A link is needed between a robot's elbow plate and its wrist, to keep the wrist level. Its pivots are 790 mm apart, within 0.08 mm.

The wrist end turns on a double-row ball bearing, 40 mm outside and 17.5 mm wide; the plate end on a spherical plain bearing, 30 mm outside and 10 mm wide. Take a plane parallel to the link's swing as zero: the bearings' middles lie 11.75 mm and 13.5 mm from it. The wrist's cheek passes 4 mm behind that plane, so the link must stay on its own side. At the plate end the pin has a head 22 mm across, which reaches back to 3.5 mm from the plane, and the plate's boss faces the link 25.5 mm in front of the plane. The elbow's hub comes within 39 mm of the line between the pivots.

The force is up to 2 kN, pull or push, with the accelerations counted in. The robot works in damp, dusty halls. 300 a year.

Pushing is the case to check, since a slender link buckles first. I make it a channel in ductile iron, 18 mm thick, with a 7 mm web and 6 mm flanges. At its slimmest, 24 mm deep at the wrist, its second moment is about 8000 mm⁴, so it buckles near 20 kN against the 2 kN asked. Toward the plate it deepens to 35 mm, still well clear of the hub.

Sand casting gives the channel and both eyes in one piece. The wrist eye is 56 mm across and 26 mm wide, the plate eye 53 and 24, which leaves 1.5 mm to the plate's boss. Above the channel's 18 mm both eyes step in to 54 and 51 mm across.

Both bearings go in from the same side, against a lip, and a circlip holds each. The lips lie 3 and 8.5 mm from the back, which puts the bearings' middles where they are wanted. Behind the spherical bearing a 25 mm recess takes the pin's head, and 3 mm of iron closes it against dirt. The seats are bored, which keeps the 790 mm within 0.08.

The part in CadQuery (millimetres):

```python
"""Front rod."""

import cadquery as cq

LINK = 790  # from pivot to pivot
DRAFT = 1.5  # on cast walls, unless another is given
LEAD = 0.5  # lead-in of bores and shaft ends
TIGHT = 0.03  # half of it comes off the diameter of each seat for a bearing's outer ring


class Bearing:
    def __init__(self, bore, od, width):
        self.bore = bore
        self.od = od
        self.width = width


class Circlip:
    """DIN 472."""

    def __init__(self, bore, thick, groove, slot, band):
        self.bore = bore
        self.thick = thick
        self.groove = groove
        self.slot = slot
        self.band = band


class Eye:
    """A rod's eye. From its near face: the lip that the outer ring stops on, and the floor of the lip's bore."""

    def __init__(self, r, wide, bearing, clip, lip, lip_d, floor):
        self.r = r
        self.wide = wide
        self.bearing = bearing
        self.clip = clip
        self.lip = lip
        self.lip_d = lip_d
        self.floor = floor

    @property
    def seat(self):
        return self.bearing.od - TIGHT / 2  # a light press

    @property
    def groove(self):
        return self.lip + self.bearing.width


ROD_BEARING, ROD_CLIP = Bearing(17, 40, 17.5), Circlip(40, 1.75, 42.5, 1.85, 3.9)  # 3203-2RS
BALL_JOINT = Bearing(17, 30, 10)
JOINT_CLIP = Circlip(30, 1.2, 31.4, 1.3, 3)
OPEN_EYE, BLIND_EYE = Eye(27, 26, ROD_BEARING, ROD_CLIP, 3, 35, 0), Eye(25.5, 24, BALL_JOINT, JOINT_CLIP, 8.5, 25, 3)
FRONT_ROD_DEEP, FRONT_ROD_THICK = (24, 35), 18  # at the wrist, at the plate


def drawn(outline, near, far, parting, edge=0.0, draft=DRAFT):
    """A cast block: its outline lies on the parting, its walls lean in toward near and far."""
    block = cq.Workplane("XY")
    for end in (z for z in (near, far) if z != parting):
        half = cq.Workplane("XY").placeSketch(outline).extrude(abs(end - parting), taper=draft)
        if edge:
            half = half.faces(">Z").edges().fillet(edge)
        if end < parting:
            half = half.mirror("XY")
        block = block.union(half.translate((0, 0, parting)))
    return block


def disc(r, at=(0, 0)):
    return cq.Sketch().push([at]).circle(r).reset()


def rod_eye(eye, x):
    """Seat for a bearing between a lip and a circlip, from the rod's far face."""
    lip_r, seat_r, groove_r = eye.lip_d / 2, eye.seat / 2, eye.clip.groove / 2
    return (
        cq.Workplane("XZ", origin=(x, 0, 0))
        .polyline([
            (0, eye.floor),
            (lip_r, eye.floor),
            (lip_r, eye.lip),
            (seat_r, eye.lip),
            (seat_r, eye.groove),
            (groove_r, eye.groove),
            (groove_r, eye.groove + eye.clip.slot),
            (seat_r, eye.groove + eye.clip.slot),
            (seat_r, eye.wide - LEAD),
            (seat_r + LEAD, eye.wide),
            (0, eye.wide),
        ])
        .close()
        .revolve(360, (0, 0, 0), (0, 1, 0))
    )


FRONT_ROD_PARTING = 3
ROD_EYES = ((0, OPEN_EYE), (LINK, BLIND_EYE))


def front_rod_body():
    tail, head = (deep / 2 for deep in FRONT_ROD_DEEP)
    shank = cq.Sketch().polygon([(0, -tail), (LINK, -head), (LINK, head), (0, tail), (0, -tail)])
    for x, eye in ROD_EYES:
        shank = shank.push([(x, 0)]).circle(eye.r + 1).reset()
    shank = shank.clean().vertices().filter(lambda v: abs(v.Center().y) > 1).fillet(160).reset()
    body = drawn(shank, 0, FRONT_ROD_THICK, FRONT_ROD_PARTING, edge=2)
    channel = (
        cq.Sketch()
        .polygon([
            (48, 6 - tail),
            (LINK - 42, 6 - head),
            (LINK - 42, head - 6),
            (48, tail - 6),
            (48, 6 - tail),
        ])
        .vertices()
        .fillet(5)
        .reset()
    )
    body = body.cut(drawn(channel, 7, FRONT_ROD_THICK, FRONT_ROD_THICK, edge=3, draft=4))
    for x, eye in ROD_EYES:
        body = body.union(drawn(disc(eye.r, (x, 0)), FRONT_ROD_PARTING, eye.wide, FRONT_ROD_PARTING))
    return body


rod = front_rod_body()
for x, eye in ROD_EYES:
    rod = rod.cut(rod_eye(eye, x))

result = rod
```
